A servo's last gear turns the user's horn with up to 1.52 N m while the horn pulls sideways with 76 N. From the case's seam (z up) it meets a ball bearing of 10 mm outside at z 0 to 2.5 that turns with it, and one of 6 mm bore at z 9.2 to 11.7; an 11-tooth pinion of module 0.5, 25 degrees, shift 0.05, stands 11.0 mm away at z 1.45 to 6.4 and must be geared 3:1, under a wheel of 7.34 mm radius on the same axis. The horn has a 25-tooth, 5.9 mm socket between z 12.8 and 16.9 and an M3 screw; a position sensor's key, 5.08 x 4.0 x 2 mm with a gate stub on one long side, enters at z 2.7 and slides 0.2 mm across its length, and a 2 x 5 mm spring pin at 6 mm radius, opposite the pinion at mid-travel, rises to z 8.1 and stops the gear against the case at 100 degrees each way, short of the overhead wheel. Make 100,000 yearly.

Centres and ratio give 33 teeth. The tooth load is 1.52 / 0.00825 = 184 N, and on a 4.5 mm face with a form and notch factor of 3.1 that is 254 MPa. Brass C360 yields at about 310 and cuts fast from bar. Its flanks will bed in under load, which I accept.

Wheel, shaft and spline are one piece, so no joint carries the torque. Both bearing seats are turned in one chucking and the teeth are hobbed on them. The lower bearing is pressed into a recess under the wheel, which saves its height.

Above the 5.99 mm journal, a 5 mm neck gives the spline broach its run-out. Over the M3 thread it sees 71 MPa in shear. The shaft beside the overhead wheel is 6.7 mm thick and clears it by 0.3 mm.

The key's pocket is 5.0 x 4.4 mm, tight one way and free the other, with a cross slot for the stub.

The model, in CadQuery:

```python
"""Output gear. Wheel, shaft and spline in one. Origin: on the axis, in the upper seam."""

import math
import cadquery as cq

LEAD_IN = 0.2
STAGE_4 = (0.5, 11, 33, 0.05, 25)
BACKLASH = 0.05  # modules off each gear's teeth


def wheel(stage):
    return stage[0], stage[2], -stage[3], stage[4]


def tip_d(gear):
    module, teeth, shift, _ = gear
    return module * (teeth + 2 + 2 * shift)


FLOAT = 0.1
EDGE = 0.15  # chamfer of the turned blanks
RING_PRESS = 0.008
SPLINE_D, SPLINE_TEETH, SPLINE_FROM, SPLINE_TO = 5.9, 25, 12.8, 16.9  # standard 25T servo spline: a V serration, tooth and gap alike
SPLINE_ROOT_D, SPLINE_LAND, SPLINE_CHAMFER = 5.4, 0.1, 0.45
HORN_THREAD, HORN_PITCH, HORN_DEPTH, HORN_DRILL_DEPTH, HORN_SINK_D = 3.0, 0.5, 5.0, 6.5, 4.2  # M3 horn screw
OUTPUT_Z, OUTPUT_W, OUTPUT_HUB_D, OUTPUT_HUB_Z = 1.6, 4.5, 12.0, 0.1
SHOULDER_D, NECK_D = 6.7, 5.0
BEARING, UPPER_BEARING_Z, LOWER_BEARING_Z = (6, 10, 2.5), 9.2, 0.0  # two MR106, each for 218 N at rest
JOURNAL_D, LOWER_SEAT_R = BEARING[0] - 0.01, (BEARING[1] - RING_PRESS) / 2  # the journal slides in its bearing
RING_T = 0.55
RING_RELIEF = 0.2
KEY_L, KEY_W, KEY_R, KEY_H = 5.0, 4.0, 1.0, 2.0
KEY_SLIDE = 0.2
STUB_ROOM_W, STUB_ROOM_L = 1.6, 5.4  # a slot across the key's pocket, in which the stub of its gate lies either way round
KEY_Z = LOWER_BEARING_Z + BEARING[2] + RING_RELIEF
STOP_PIN_D = 2.0
STOP_PIN_L = 5
STOP_PIN_Z = 3.1
STOP_R = 6.0


def level(z):
    return cq.Workplane("XY", origin=(0, 0, z))


def teeth(plane, gear, tip):
    """Draws an involute spur gear's outline, with a tooth on +x. Its root must lie outside the base circle."""
    module, count, shift, pressure_angle = gear
    alpha = math.radians(pressure_angle)
    pitch_r = module * count / 2
    base_r, root_r, tip_r = pitch_r * math.cos(alpha), pitch_r - module * (1.25 - shift), tip / 2
    thickness = module * (math.pi / 2 + 2 * shift * math.tan(alpha) - BACKLASH)

    def half(r):
        a = math.acos(base_r / r)
        return thickness / (2 * pitch_r) + math.tan(alpha) - alpha - math.tan(a) + a

    def point(r, angle):
        return r * math.cos(angle), r * math.sin(angle)

    radii = [root_r + (tip_r - root_r) * (k / 4) ** 1.5 for k in range(5)]
    step = 2 * math.pi / count
    outline = plane.moveTo(*point(root_r, -half(root_r)))
    for k in range(count):
        mid = k * step
        outline = (
            outline
            .spline([point(r, mid - half(r)) for r in radii[1:]], includeCurrent=True)
            .threePointArc(point(tip_r, mid), point(tip_r, mid + half(tip_r)))
            .spline([point(r, mid + half(r)) for r in radii[-2::-1]], includeCurrent=True)
            .threePointArc(point(root_r, mid + step / 2), point(root_r, mid + step - half(root_r)))
        )
    return outline.close()


def section(points, origin=(0, 0, 0)):
    """A half section through (radius, z) points, to revolve about z."""
    return cq.Workplane("XZ", origin=origin).polyline(points).close()


def output_profile():
    """The output gear's blank from the spline's tip down to the hub, as (radius, z) from the upper seam."""
    top, wheel_r, journal_r = OUTPUT_Z + OUTPUT_W, tip_d(wheel(STAGE_4)) / 2, JOURNAL_D / 2
    shoulder, journal_end = UPPER_BEARING_Z - FLOAT, UPPER_BEARING_Z + BEARING[2] + 2 * FLOAT
    return [
        (SPLINE_D / 2 - SPLINE_CHAMFER, SPLINE_TO), (SPLINE_D / 2, SPLINE_TO - SPLINE_CHAMFER), (SPLINE_D / 2, SPLINE_FROM),
        (NECK_D / 2, SPLINE_FROM), (NECK_D / 2, journal_end), (journal_r - EDGE, journal_end), (journal_r, journal_end - EDGE),
        (journal_r, shoulder), (SHOULDER_D / 2, shoulder), (SHOULDER_D / 2, top),
        (wheel_r - EDGE, top), (wheel_r, top - EDGE), (wheel_r, OUTPUT_Z + EDGE), (wheel_r - EDGE, OUTPUT_Z),
        (OUTPUT_HUB_D / 2, OUTPUT_Z), (OUTPUT_HUB_D / 2, OUTPUT_HUB_Z + EDGE), (OUTPUT_HUB_D / 2 - EDGE, OUTPUT_HUB_Z)]


def spline_points():
    """The spline's outline: straight flanks between a land at each tip and each root."""
    step, tip, root = 2 * math.pi / SPLINE_TEETH, SPLINE_LAND / SPLINE_D, SPLINE_LAND / SPLINE_ROOT_D
    tooth = ((SPLINE_ROOT_D / 2, -root), (SPLINE_ROOT_D / 2, root), (SPLINE_D / 2, step / 2 - tip), (SPLINE_D / 2, step / 2 + tip))
    return [(r * math.cos(k * step + a), r * math.sin(k * step + a)) for k in range(SPLINE_TEETH) for r, a in tooth]


def cut_teeth(blank, gear, low, high):
    """Hobs the blank between two heights."""
    gaps = teeth(level(low).circle(tip_d(gear) / 2 + 1), gear, tip_d(gear) + 0.02).extrude(high - low)
    return blank.cut(gaps)


seat_r, seat_top = LOWER_SEAT_R, LOWER_BEARING_Z + BEARING[2]
relief_r = BEARING[1] / 2 - RING_T

# blank, with the lower bearing's seat
recess = [(seat_r + LEAD_IN, OUTPUT_HUB_Z), (seat_r, OUTPUT_HUB_Z + LEAD_IN), (seat_r, seat_top), (relief_r, seat_top), (relief_r, KEY_Z), (0, KEY_Z)]
gear = section([(0, SPLINE_TO), *output_profile(), *recess]).revolve(360, (0, 0, 0), (0, 1, 0))
gear = cut_teeth(gear, wheel(STAGE_4), OUTPUT_Z, OUTPUT_Z + OUTPUT_W)
gear = gear.cut(level(SPLINE_FROM).circle(SPLINE_D).polyline(spline_points()).close().extrude(SPLINE_TO - SPLINE_FROM))

# thread for the horn screw
core_r = (HORN_THREAD - HORN_PITCH) / 2
gear = gear.cut(section([
    (0, SPLINE_TO), (HORN_SINK_D / 2, SPLINE_TO), (HORN_THREAD / 2, SPLINE_TO - (HORN_SINK_D - HORN_THREAD) / 2), (HORN_THREAD / 2, SPLINE_TO - HORN_DEPTH),
    (core_r, SPLINE_TO - HORN_DEPTH), (core_r, SPLINE_TO - HORN_DRILL_DEPTH), (0, SPLINE_TO - HORN_DRILL_DEPTH - core_r * math.tan(math.radians(31)))
]).revolve(360, (0, 0, 0), (0, 1, 0)))

# pocket for the key, and the stop pin's hole
gear = gear.cut(level(KEY_Z).rect(KEY_L, KEY_W + 2 * KEY_SLIDE).extrude(KEY_H).edges("|Z").fillet(KEY_R))
gear = gear.cut(level(KEY_Z).slot2D(STUB_ROOM_L, STUB_ROOM_W, 90).extrude(KEY_H))
gear = gear.cut(section([
    (0, -STOP_PIN_D / 2 * math.tan(math.radians(31))), (STOP_PIN_D / 2, 0), (STOP_PIN_D / 2, STOP_PIN_L), (0, STOP_PIN_L)
], origin=(-STOP_R, 0, STOP_PIN_Z)).revolve(360, (0, 0, 0), (0, 1, 0)))

result = gear
```
